A stacker lifts this 280 kg pallet wrapper from behind on two forks, each 120 × 45 mm and centred 180 mm from the machine's middle, and each needs a guarded way through the chassis. From the floor up, the chassis plate's top is at 36.8 mm, with a hole of 490 × 116 mm under each way to let dirt out, and a tray with 42 kg of batteries is welded on at 99.8; lengthwise the way runs between a bulkhead and a rear wall whose facing sides are 533 apart, and sideways there is room from 103 to 265 from the middle. Drivers aim badly and dirt gets in, and with two in every machine the yearly need is 1,000.

The chassis plate already lies beneath, so I need only a roof and two sides: one strip of 3 mm S235, laser-cut and folded twice, then welded to the plate below and the tray above. A closed box tube would double the floor and trap dirt.

The tray's height fixes the outside at 63 mm, which leaves 60 clear for a 45 mm fork. Inside it is 140 wide and centred 181 from the middle, so the fork has at least 9 mm at each side. The bends have a 4 mm inner radius, which stays clear of the fork's corners.

Each channel takes half the machine, 1.4 kN. A centred fork bears about 10 mm from each side wall. Even if it touches over only 50 mm of length, 700 N × 10 mm on a modulus of 77 mm³ is 91 MPa, well below yield. The 533 mm length lets both ends meet the walls, so a fork finds no edge to catch on.

CAD program (FreeCAD, mm):

```python
"""Fork channel.

z = 0 is the top of the chassis plate, y = 0 the channel's own middle, and x = 0 the bulkhead's face; +x points to the rear wall.
BODY_REAR, REAR_WALL_X, BULKHEAD_X and BAY_FRONT are measured from the machine's rear axle; they only give the length.
"""

import FreeCAD as App
import Part
from FreeCAD import Vector

T1 = 1.21
T2 = 1.9
T3 = 3.04
T5 = 4.76
T6 = 6.35
T13 = 12.7
BEND_R = {T1: 5, T2: 2, T3: 4, T5: 6, T6: 11}
BODY_REAR = 165
REAR_WALL_X = BODY_REAR - T3
BULKHEAD_X = -384
BAY_FRONT = BULKHEAD_X + T13
FORK_W = 140
FORK_H = 60


def rounded_block(length, width, height, radius):
    """A block along x, centred on y = 0 and standing on z = 0, with its two long top edges rounded."""
    block = Part.makeBox(length, width, height, Vector(0, -width / 2, 0))
    edges = [
        e for e in block.Edges
        if abs(e.CenterOfMass.z - height) < 1e-6 and abs(abs(e.CenterOfMass.y) - width / 2) < 1e-6
    ]
    return block.makeFillet(radius, edges)


half, high = FORK_W / 2 + T3, FORK_H + T3
length = REAR_WALL_X - BAY_FRONT
outer = rounded_block(length, 2 * half, high, BEND_R[T3] + T3)
inner = rounded_block(length, FORK_W, FORK_H, BEND_R[T3])

result = outer.cut(inner)
Part.show(result)
```
